A worm wheel, 12 mm wide, stands between two fixed cheeks 16.1 mm apart in a prosthetic shoulder. Something has to centre it, one piece each side, with 0.1 mm of float in all.

From the wheel's axis: an 8 mm pivot pin passes through the middle, and three 4 mm dowels on a 17 mm circle, at 30, 150 and 270 degrees. The wheel's bore is 28 mm and holds a clutch ring that must not creep out. On its side faces the tooth gaps start at 44.9 mm diameter. The worm pushes the wheel sideways with up to 260 N.

A printed guard with a 1.3 mm side wall swings between wheel and cheek. It needs a round edge to ride on; its hole will be cut 0.7 mm larger than your part. Grease is present. Four pieces a year.

Two pieces share 16.1 − 12 = 4.1 mm, so each is 2 mm thick and 0.1 mm of float remains. That is a stock sheet thickness, and a flat disc can be laser-cut with all its holes at once. But sheet can be a tenth off, and two discs double that. So pick sheet that measures 2 mm or a little over, and rub both discs down on a flat plate, equally thick, until they leave 0.1 mm beside the wheel.

The disc is 31 mm across. It overlaps the wheel by 1.5 mm beyond the 28 mm bore, which shuts the clutch ring in and stays well inside the teeth. The sideways push lands on that overlap, but not evenly: it comes from the teeth, 22.5 mm off the axis, and tips the wheel against the far edge of the other disc. The near edge then takes 260 × (22.5 + 14.75) / 29.5 = 328 N. If a quarter of the overlap's 139 mm² bears it, that is 9.4 MPa, still little for acetal, which yields at some 65.

Acetal also suits the rim, because the guard swings on it whenever the arm lifts. The holes are loose, 8.3 mm for the pin and 4.3 mm for the dowels, so the disc does not locate them and cannot bind.

The model, in FreeCAD:

```python
"""Wheel spacer. It lies between wheel and cheek, and the guard turns on its rim."""

import FreeCAD as App
import Part
from FreeCAD import Vector
from math import cos, radians, sin


def polar(radius, angle, centre=(0, 0)):
    return centre[0] + radius * cos(radians(angle)), centre[1] + radius * sin(radians(angle))


def circle_of(count, radius, z, start=0):
    return [Vector(*polar(radius, start + 360 * k / count), z) for k in range(count)]


SPACER_D = 31
SPACER_THICKNESS = 2
WHEEL_PINS = circle_of(3, 8.5, 0, 30)

spacer = Part.makeCylinder(SPACER_D / 2, SPACER_THICKNESS)
holes = [Part.makeCylinder(8.3 / 2, SPACER_THICKNESS)]
holes += [Part.makeCylinder(4.3 / 2, SPACER_THICKNESS, p) for p in WHEEL_PINS]

result = spacer.cut(holes)
Part.show(result)
```
